Height-adjustable guides in a crate washer are clamped to fixed lugs under the roof. Design the lug; the yearly need is 400.

Datum: the flat underside of the roof tube. The tube is 40 mm wide along the travel; its corners are rounded to 4 mm, which leaves 32 mm flat.

- The guide's upright leg is 5 mm thick with a 9 mm slot. It lies flat against the lug's outer face.
- One M8 × 16 screw with a 1.6 mm washer, 16 mm across, clamps the leg from outside. Its axis is 98.5 mm below the tube. The fitter has one hand for it and cannot hold a nut behind.
- With the guide fully raised, the inside of its bottom fold comes up to 17 mm below the screw's axis.
- Load at the screw: 12 N down from the guide's weight, or 34 N up from a lifted crate.
- Constant spray, daily hosing, and resetting with a spanner whenever the crate size changes.

With no hand free for a nut, the lug itself must hold the thread. That sets the thickness: 8 mm of 304 gives M8 more than six turns. The screw passes 6.6 mm of washer and leg, so 9.4 mm is left and it fills the whole thread. Screw and lug are both stainless, and such threads can gall and seize when they are reset often. The screw therefore goes in with food-grade anti-seize paste, renewed at each resetting.

The load is slight, so the outline comes from the neighbours. The lug is 40 mm wide, like the tube, and is welded all round. It touches the tube's flat for 32 mm; at each end the weld also fills the wedge under the rounded corner, up to 4 mm high, so that no dirt lodges there. It ends 15 mm below the screw. That backs the whole 16 mm washer and stops 2 mm short of the guide's fold in its highest position.

It is laser-cut from plate and tapped, a flat piece with nothing to fold. The two free corners are rounded to 8 mm, for hands and cloths.

The part in OpenSCAD (millimetres):

```openscad
// Yoke lug. It hangs from a roof tube; tapped M8 at the origin.

$fn = 96;

SKIN = 1.5;  // the roof's sheet
RIB_H = 30;
TUNNEL_H = 760;
YOKE_WIDE = 40;
YOKE_BOLT_H = 630;
YOKE_LUG = 8;
YOKE_LUG_BELOW = 15;

BOW_H = TUNNEL_H - SKIN - RIB_H / 2;
LUG_TOP = BOW_H - RIB_H / 2 - YOKE_BOLT_H;
CORNER_R = 8;
HOLE_R = 4;

module lug_profile() {
    difference() {
        hull() {
            // rounded lower corners
            for (x = [-1, 1])
                translate([x * (YOKE_WIDE / 2 - CORNER_R), CORNER_R - YOKE_LUG_BELOW])
                    circle(r = CORNER_R);
            // square upper end
            translate([-YOKE_WIDE / 2, 0])
                square([YOKE_WIDE, LUG_TOP]);
        }
        circle(r = HOLE_R);
    }
}

module lug() {
    linear_extrude(height = YOKE_LUG, center = true)
        lug_profile();
}

lug();
```
